Needed: a bracket that holds up one side of an electronics shelf on a drone's upright bulkhead.

- Datum: the corner where the shelf's underside meets the bulkhead's face.
- The shelf is screwed down from above with M4 screws, 24 and 78 mm out from the bulkhead.
- The bulkhead is 8 mm plate, with M4 clearance holes 7 and 21 mm below the datum; the screws come through from behind.
- Each bracket carries 1 kg, centred 70 mm out, with shocks of 5 g on landing.
- There is no access from the sides for nuts once the covers are on.
- 4,000 a year, at the lowest cost that does the job.

With no room for nuts, the bracket itself must hold the threads. That calls for thickness rather than a bent sheet, so it is a flat profile cut by laser from 8 mm 6061-T6, the bulkhead's own gauge. An M4 thread in the middle of the edge has 2 mm of metal on each side.

The top edge is 85 mm long and reaches just past the outer screw. The back edge is 28 mm high and takes both bulkhead screws. The load gives 1 kg × 5 × 9.81 × 0.07 m = 3.4 N m at the bulkhead. About the lower corner, the upper screw alone would hold that with 3.4 / 0.021 = 160 N, which is little for an M4.

The bending fades outward, so the underside rises from 28 mm to 14 mm in a rounded slope. It stays at 14 mm under the outer screw because the tapped hole there, with its drill point, is over 11 mm deep.

The four holes are drilled and tapped in a jig on two edges.

CAD program (CadQuery, mm):

```python
"""Deck rib."""

import math
import cadquery as cq

PITCH = {2.5: 0.45, 3: 0.5, 4: 0.7, 5: 0.8, 6: 1, 8: 1.25, 10: 1.5}
DRILL_POINT = 140
RIB = [(0, 0), (85, 0), (84, -14, 3), (46, -14, 20), (14, -28, 6), (0, -28)]
RIB_T = 8
RIB_SCREWS = (24, 78)
RIB_BOLTS = (-7, -21)


def prism(points, height):
    """Extrudes an outline through corners (x, y) or (x, y, radius)."""
    body = cq.Workplane("XY").polyline([p[:2] for p in points]).close().extrude(height)
    for x, y, r in [p for p in points if len(p) > 2]:
        body = body.edges(cq.selectors.NearestToPointSelector((x, y, height / 2))).fillet(r)
    return body


def slope(angle):
    return math.tan(math.radians(angle))


def tapped(body, places, way, d, depth):
    """Blind threads, with the tap drill two pitches deeper."""
    drill = d - PITCH[d]
    deep = depth + 2 * PITCH[d]
    tip = drill / 2 / slope(DRILL_POINT / 2)
    hole = (
        cq.Workplane("XZ")
        .polyline([(0, 0), (d / 2, 0), (d / 2, -depth), (drill / 2, -depth), (drill / 2, -deep), (0, -deep - tip)])
        .close()
        .revolve(360, (0, 0, 0), (0, 1, 0))
        .val()
    )
    for place in places:
        body = body.cut(cq.Workplane(obj=hole.moved(cq.Plane(origin=place, normal=way).location)))
    return body


rib = prism(RIB, RIB_T)
rib = tapped(rib, [(x, 0, RIB_T / 2) for x in RIB_SCREWS], (0, 1, 0), 4, 9.5)
rib = tapped(rib, [(0, y, RIB_T / 2) for y in RIB_BOLTS], (-1, 0, 0), 4, 10)

result = rib
```
